Cover one half of a carrier's deck against spatter and dirt. Datum: front plate (x, rearward), middle plane (y, toward your side), deck top (z). The skirt below has its outer face at y = 690. At x = 0 the nose is level with the deck. A cabinet begins at x = 1,330. The opposite half meets yours at y = 0 ahead of the robot's base, which is centred at x = 245 and up to 307 mm across at the cover's height. Posts with M6 threads end at z = 76, at (660, 254), (660, 620) and (1,240, 620). The base's tail, 228 mm wide, ends at x = 464, and its plugs reach on to x = 490; their cables turn down round x = 560. A hood stands inside y = 235 behind x = 568, and shares the screw at (660, 254); another, M5, is at (900, 254). An M20 lifting eye clamps the cover at (1,293, 370), and another, 32 mm across, comes through at (31, 388). The welding source fills x = 952 to 1,272 up to y = 230; its cables rise at (1,100, 284) through a 120 × 64 mm hole. Ribs are a colleague's. It carries only the hood. 100 a year.

The cover has to start almost level with the nose and rest on posts 76 mm high further back. I slope it from 8 mm at the front to 78 mm at x = 600, about 7°, and run it level to the cabinet.

It is one blank of 2 mm DC01, laser cut and bent. A side wall stands over the skirt, and two leaves fold in from its top edge, one sloping and one level. They can't share a fold line, so a narrow slit parts them at the knee, where the ribs can tie them.

The sloping leaf reaches the middle. A round cut-out, 320 mm across, leaves 5 to 7 mm round the base. Beside the tail it narrows to 250 mm, which leaves 11 mm on each side; at 320 mm, strips 46 mm wide would lie open there. Behind x = 483, where the hood is to cover it, it is 320 mm wide again, so that with the hood off a hand gets down beside the cables. It is open at the middle plane, so the cover can be drawn off sideways with the robot in place. The level leaf ends at y = 235, along the hood. The front eye gets a 48 mm hole, the rear one 22 mm for its thread, and the hood's M5 screw a pressed-in nut, since 2 mm sheet holds too little thread.

The plugs stand in the cut-out, so only the hood can cover them. With its front at x = 568, a hole 104 mm long lies between it and the base's tail, and spatter falls through it onto the plugs and into the hull. I ask the hood's designer to bring it forward to x = 475, with its sides down to my slope and its front closed on either side of the tail. That leaves 11 mm behind the tail. Until the hood reaches that far, the plugs lie open.

The model, in CadQuery:

```python
"""Far deck cover. z = 0 is the floor under the carrier, 475 below the deck's top."""

import math
import cadquery as cq

CLEAR = {6: 6.6, 20: 22}  # ISO 273 medium

WAIST_X = 245
BASE_D = 300
HALF_W = 690
DECK_Z = 475
HATCH_HOLE = (1100, 284)
EYES = [(31, 388), (1293, 370)]
BOSS_D = 44
POSTS = [(660, 254), (660, 620), (1240, 620)]
SHEET_T = 2
CLINCH_HOLE = {5: 6.4}  # for self-clinching nuts
COVER_RISE, COVER_Z, WELL_Y = 600, (483, 553), 235
BASE_GAP = 10  # round the top of the arm's base, where it is narrowest
TAIL_SLOT = (250, 240)  # the cut-out beside the base's tail: width, and end behind the waist's axis, along the slope
HOOD_SCREW = (900, POSTS[0][1])
CABINET_X = 1665
CAB_X = 335
WELDER_AT, WELDER = (1112, -285), (320, 515, 489)
SKIRT_SEAM = CABINET_X - CAB_X

t, y, end = SHEET_T, HALF_W, SKIRT_SEAM - 1
low, knee, top = (0, COVER_Z[0] - 2 * t), (COVER_RISE, COVER_Z[1] - 2 * t), COVER_Z[1] - 2 * t
slope = cq.Vector(knee[0] - low[0], 0, knee[1] - low[1]).normalized()
square = cq.Vector(-slope.z, 0, slope.x)


def flange(a, b, length):
    """Bends a flange square toward -y from the sheet's edge a to b, which lies on the outer face; length is its outside height."""
    run = b - a
    along = run.normalized()
    c = math.sqrt(0.5)
    return (
        cq.Workplane(cq.Plane(origin=a, xDir=cq.Vector(-along.z, 0, along.x), normal=along))
        .moveTo(0, 0)
        .threePointArc((2 * t * c, 2 * t * (1 - c)), (2 * t, 2 * t))
        .lineTo(2 * t, length)
        .lineTo(t, length)
        .lineTo(t, 2 * t)
        .threePointArc((t * c, 2 * t - t * c), (0, t))
        .close()
        .extrude(run.Length)
    )


def window(x, y, r):
    """A cutter for an opening with rounded corners in the level top."""
    return (
        cq.Workplane("XY", origin=(x[0], y[0], top))
        .box(x[1] - x[0], y[1] - y[0], 2 * t, centered=False)
        .edges("|Z")
        .fillet(r)
    )


def holes(d, spots):
    return cq.Workplane("XY", origin=(0, 0, top)).pushPoints(spots).circle(d / 2).extrude(2 * t)


def on_slope(x, y):
    return cq.Workplane(cq.Plane(origin=(x, y, COVER_Z[0] + x * slope.z), xDir=slope, normal=square))


wall = (
    cq.Workplane("XZ", origin=(0, y, 0))
    .polyline([(0, DECK_Z + 1), (end, DECK_Z + 1), (end, top), knee, low])
    .close()
    .extrude(t)
)
sloping = flange(cq.Vector(low[0], y, low[1]) + slope, cq.Vector(knee[0], y, knee[1]) - slope, HALF_W - 1)

# Narrow beside the tail, and wide again under the hood
well = (
    on_slope(WAIST_X, 0)
    .circle(BASE_D / 2 + BASE_GAP)
    .extrude(3 * t, both=True)
    .moveTo(COVER_RISE / 2, 0)
    .rect(COVER_RISE, TAIL_SLOT[0])
    .extrude(3 * t, both=True)
    .moveTo((TAIL_SLOT[1] + COVER_RISE) / 2, 0)
    .rect(COVER_RISE - TAIL_SLOT[1], BASE_D + 2 * BASE_GAP)
    .extrude(3 * t, both=True)
)

level = flange(cq.Vector(knee[0] + 1, y, top), cq.Vector(end, y, top), HALF_W - WELL_Y)

welder_window = window(
    (WELDER_AT[0] - WELDER[0] / 2 - 4, WELDER_AT[0] + WELDER[0] / 2 + 4),
    (WELDER_AT[1] - 8, WELDER_AT[1] + WELDER[1] + 8),
    5,
)
hatch_window = window((HATCH_HOLE[0] - 70, HATCH_HOLE[0] + 70), (WELL_Y - 20, HATCH_HOLE[1] + 36), 12)

cover = (
    wall.union(sloping)
    .cut(well)
    .union(level)
    .cut(welder_window)
    .cut(hatch_window)
    .cut(holes(CLEAR[6], POSTS))
    .cut(holes(CLINCH_HOLE[5], [HOOD_SCREW]))
    .cut(holes(CLEAR[20], EYES[1:]))
    .cut(on_slope(*EYES[0]).circle(BOSS_D / 2 + 2).extrude(6, both=True))
)

result = cover
```
